Front right body panel of a tracked toy robot: a swept wing that covers the gap between nose and track.

- Datum: the nose pin, in the panel's middle plane. All pins run sideways, are 4.8 mm thick and have 6 mm collars and 5.7 mm lips.
- Other pins, back and up from the datum: (5.4, -5.9), (16, 8), (24, 8) and (20, 14.9) mm.
- Neighbours inboard and outboard leave 8.2 mm at the pins. The outboard one is a beam along the pins at 16 and 24 mm; its top is 11.7 mm up.
- Two round crest pieces, 7.4 mm across, lie in the panel's own layer at (26.6, 19.5) and (33.1, 24.1).
- The track starts 25.5 mm outboard of the middle plane. Its top is 10.5 mm up at 30 mm back.
- Load: 2 N at the wing's edge, when the robot is lifted by its wings.
- Visible from all sides; 50,000 a year.

The pins want a flat web and the look wants a curved wing, so I mould both as one ABS piece.

The web is 7.8 mm thick and fits the 8.2 mm space. It has five 4.9 mm holes with recesses for collars and lips. Where no pin passes, a pocket from the inner side leaves 1.6 mm, so the thick part doesn't sink.

The wing is a skin bent to an 80 mm radius. At 30 mm back its underside is about 24 mm up, well clear of the track, so it can reach some 26 mm out and cover the track's inner edge. It thins from about 1.7 mm at the web to 1 mm at the edge, which saves weight where the load's lever is short.

A stepped recess in the top edge makes room for the two crest pieces.

The mould parts at the web's inner face. The wing stands in the cavity, so its visible side carries no parting line across it.

The part in CadQuery (millimetres):

```python
"""Apron right."""

import math
import cadquery as cq

U = 8
WIDE = 7.4
THICK = 7.8
HOLE, BORE, BORE_DEEP = 4.9, 6.2, 0.8
WALL, DRAFT, SHUT_OFF = 1.6, 0.7, 4  # walls on which a mould's halves shut lean by the last
EYE = WIDE / 2
ROLLER_AT = (-32, 52)
DECK_Z = ROLLER_AT[1]
KEEL_AT, KEEL_SLOPE, NOSE_WAIST = (-88, 44), 42, 1.9  # between its two eyes the web is set back by the waist
APRON_LUGS = [(-72, DECK_Z), (-64, DECK_Z)]
CREST_AT = (APRON_LUGS[0][0] + U / 2, DECK_Z + U * math.sin(math.radians(60)))
APRON_BEND, APRON_SLOPE, APRON_START, APRON_CHORD, APRON_SKIN = 80, 53, 2.3, 36, 1.9  # the skin starts so far over the nose hole, below the barrel's crown
APRON_PLAN = [(2, 3.4), (22, 16.5), (34.5, 26.5), (38.5, 26), (39.5, 3.4)]  # along the chord, outward
RECESS_PLAN = [(25, 4.2), (28, 4.2), (31, 6.6), (46, 7.2)]  # the stepped recess beside the crest, likewise
RECESS_SIDE = [(25.5, 9), (25.5, 4.5), (28.9, 1.9), (45, 0), (45, 9)]  # along the chord, upward


def step(at, length, angle):
    return at[0] + length * math.cos(math.radians(angle)), at[1] + length * math.sin(math.radians(angle))


def minus(a, b):
    return a[0] - b[0], a[1] - b[1]


def turned(*profile):
    """A solid of revolution about Z through (radius, z) points."""
    return cq.Workplane("XZ").polyline(profile).close().revolve(360, (0, 0), (0, 1))


def pin_hole(thick=THICK):
    """The system's pin hole, counterbored at both ends, centred on z = 0."""
    top = [(HOLE / 2, thick / 2 - BORE_DEEP), (BORE / 2 - 0.02, thick / 2 - BORE_DEEP), (BORE / 2, thick / 2), (0, thick / 2)]
    return turned(*[(r, -z) for r, z in top[::-1]], *top)


def post(across, z0, z1, draft=DRAFT):
    """A round boss or core of that diameter at z0, which narrows toward z1."""
    return turned((0, z0), (across / 2, z0), (across / 2 - abs(z1 - z0) * math.tan(math.radians(draft)), z1), (0, z1))


KEEL_PINS = [KEEL_AT, step(KEEL_AT, U, KEEL_SLOPE - 90)]
APRON_HOLES = [minus(p, KEEL_AT) for p in (*KEEL_PINS, *APRON_LUGS, CREST_AT)]
CHORD = cq.Plane(
    origin=(0, 0, 0),
    xDir=(*step((0, 0), 1, APRON_CHORD), 0),
    normal=(*step((0, 0), 1, APRON_CHORD - 90), 0),
)


def crest_room():
    """The stepped recess in an apron panel, in which the crest's black and blue cross pieces lie."""
    plan = (
        cq.Workplane(CHORD)
        .workplane(offset=-2 * U)
        .polyline([(RECESS_PLAN[0][0], -U), (RECESS_PLAN[-1][0], -U), *RECESS_PLAN[::-1]])
        .close()
        .extrude(4 * U)
    )
    return (
        cq.Workplane(cq.Plane(origin=(0, 0, -THICK / 2), xDir=CHORD.xDir, normal=(0, 0, 1)))
        .polyline(RECESS_SIDE)
        .close()
        .extrude(1.5 * U, taper=SHUT_OFF)
        .intersect(plan)
    )


def make_apron_left():
    """Swept wing on a web, with a round barrel at its nose and a recess in its top edge; the origin is the nose hole."""
    centre = step((0, 0), APRON_BEND - APRON_START, APRON_SLOPE - 90)
    radial = cq.Plane(
        origin=(*centre, 0),
        xDir=(*step((0, 0), 1, APRON_SLOPE + 100), 0),
        normal=(*step((0, 0), 1, APRON_SLOPE + 10), 0),
    )
    tip = max(z for _, z in APRON_PLAN) + 1
    nose, chin, lug_1, lug_2, crest = APRON_HOLES

    plan = (
        cq.Sketch()
        .polygon([*APRON_PLAN, APRON_PLAN[0]])
        .vertices(cq.selectors.BoxSelector((0, 10, -1), (50, tip, 1)))
        .fillet(1.5)
    )
    wing = (
        cq.Workplane(radial)
        .polyline([(APRON_BEND - APRON_SKIN, 0), (APRON_BEND + 1, 0), (APRON_BEND + 1, tip), (APRON_BEND - APRON_SKIN + 0.35, tip)])
        .close()
        .revolve(50, (0, 0), (0, -1))
        .intersect(cq.Workplane(CHORD).workplane(offset=-20).placeSketch(plan).extrude(40))
    )

    front = [step(step(at, NOSE_WAIST, KEEL_SLOPE), along, KEEL_SLOPE - 90) for at, along in ((nose, 0), (chin, -1))]
    panel = (
        cq.Workplane("XY", origin=(0, 0, -THICK / 2))
        .polyline([*front, (lug_1[0] - 4, lug_1[1] - 4), lug_1, lug_2, crest, step(crest, U / 2, APRON_CHORD + 90), (8, 12)])
        .close()
        .offset2D(EYE)
        .extrude(THICK, taper=DRAFT)
        .union(wing)
    )

    # the crown falls away toward the tip
    crown = (
        cq.Workplane(radial)
        .moveTo(APRON_BEND - 0.6, tip)
        .lineTo(APRON_BEND + 20, tip)
        .lineTo(APRON_BEND + 20, -U / 2)
        .lineTo(APRON_BEND, -U / 2)
        .threePointArc((APRON_BEND - 0.25, tip / 2 - 2), (APRON_BEND - 0.6, tip))
        .close()
        .revolve(50, (0, 0), (0, -1))
    )

    barrel = post(THICK - 0.1, -THICK / 2, THICK / 2).val()
    barrels = cq.Workplane("XY").pushPoints([nose, chin]).eachpoint(lambda loc: barrel.moved(loc))
    hole = pin_hole().val()
    holes = cq.Workplane("XY").pushPoints(APRON_HOLES).eachpoint(lambda loc: hole.moved(loc))

    # cored from the inner side
    core = (
        cq.Workplane("XY", origin=(0, 0, -THICK / 2))
        .polyline([(4, 3.5), (8.5, -1), (11.5, 3.5), (11.5, 10.5), (15.5, 13.5), (15.5, 16), (9.5, 11)])
        .close()
        .extrude(THICK - WALL, taper=DRAFT)
    )
    return panel.cut(crown).union(barrels).cut(holes).cut(crest_room()).cut(core)


panel = make_apron_left().mirror("XY")

result = cq.Workplane(obj=panel.val().fix())
```
